A robot's leg is moved by a 0.6 mm braided line. Both its ends wind on one spool, so that one pays out as the other winds in. Origin in the middle of the winding space, z along the axis, away from the motor.

1. The motor gives 0.2 N m, and 0.25 at its limit. The line must be pulled with at least 83 N.
2. Motor shaft: 3 mm with a flat, 2.5 mm across it, from the motor's face at z -13.5 mm to z -4.2 mm. A bracket fills the space up to z -12.2 mm. On it the 3 mm heads of the motor's two screws, 4.5 mm either side of the axis, reach z -10.6 mm.
3. A support post with a 4.2 mm bore stands from z 5.7 to 13.2 mm.
4. The whole travel is about 550°.
5. The body plate lies 15 mm below the axis.
6. The line's ends must be easy to tie and to renew.

The robots need 40 a year.

The pull sets the core. On a 4 mm core the line winds at 2.3 mm radius, so 0.2 N m gives 87 N. A 4.5 mm core would give only 78 N, too little.

Such a thin core must be metal. At the motor's limit the line pulls 109 N between motor and post, which bends the core with 0.6 N m, or about 95 MPa. Aluminium 6061-T6 bears that; a printed plastic core would not.

The spool runs on into a 4 mm journal in the post. Hung on the motor alone, the 3 mm shaft would see over 500 MPa.

Bore, groove and journal are turned in one chucking, so they run true to each other. The 10 mm hub takes an M2.5 set screw onto the shaft's flat. Flanges 20 mm across keep the line in the 4 mm wide groove. A 1 mm hole through both lets each end be knotted outside its own flange, in the open.

The part in CadQuery (millimetres):

```python
"""Spool. Origin: the middle of its groove, z along its axis. Its hub takes the gearmotor's 3 mm D shaft."""

import cadquery as cq

SPOOL_D = 20
SPOOL_CORE_D, SPOOL_HUB_D, SPOOL_Y, JOURNAL_D, SPOOL_SET_Y = 4, 10, (-10, -3.2, -2, 2, 3.2, 11), 4, -6.5
KNOT_R = 7
KNOT_HOLE_D = 1
N20_FACE_Y = -13.5
N20_SHAFT_D = 3
N20_SHAFT_L = 9.3
SPOOL_FLOOR = N20_FACE_Y + N20_SHAFT_L + 0.4

(back, rear, a, b, front, end), hub, flange, core, journal = SPOOL_Y, SPOOL_HUB_D / 2, SPOOL_D / 2, SPOOL_CORE_D / 2, JOURNAL_D / 2
floor, drilled = SPOOL_FLOOR, N20_SHAFT_D / 2 - 0.1

spool = (
    cq.Workplane("XZ")
    .polyline([(N20_SHAFT_D / 2 + 0.3, back), (hub, back), (hub, rear), (flange, rear), (flange, a), (core, a), (core, b), (flange, b), (flange, front), (journal, front),
               (journal, end - 0.4), (journal - 0.4, end), (0, end), (0, floor + 1.44), (drilled, floor + 0.6), (drilled, floor), (N20_SHAFT_D / 2, floor),
               (N20_SHAFT_D / 2, back + 0.3)])
    .close()
    .revolve(360, (0, 0, 0), (0, 1, 0))
    .copyWorkplane(cq.Workplane("XZ", origin=(0, -hub, SPOOL_SET_Y)))
    .circle(2.5 / 2)
    .cutBlind(-hub)
    .copyWorkplane(cq.Workplane("XY", origin=(KNOT_R, 0, front)))
    .circle(KNOT_HOLE_D / 2)
    .cutBlind(rear - front)
)

result = spool
```
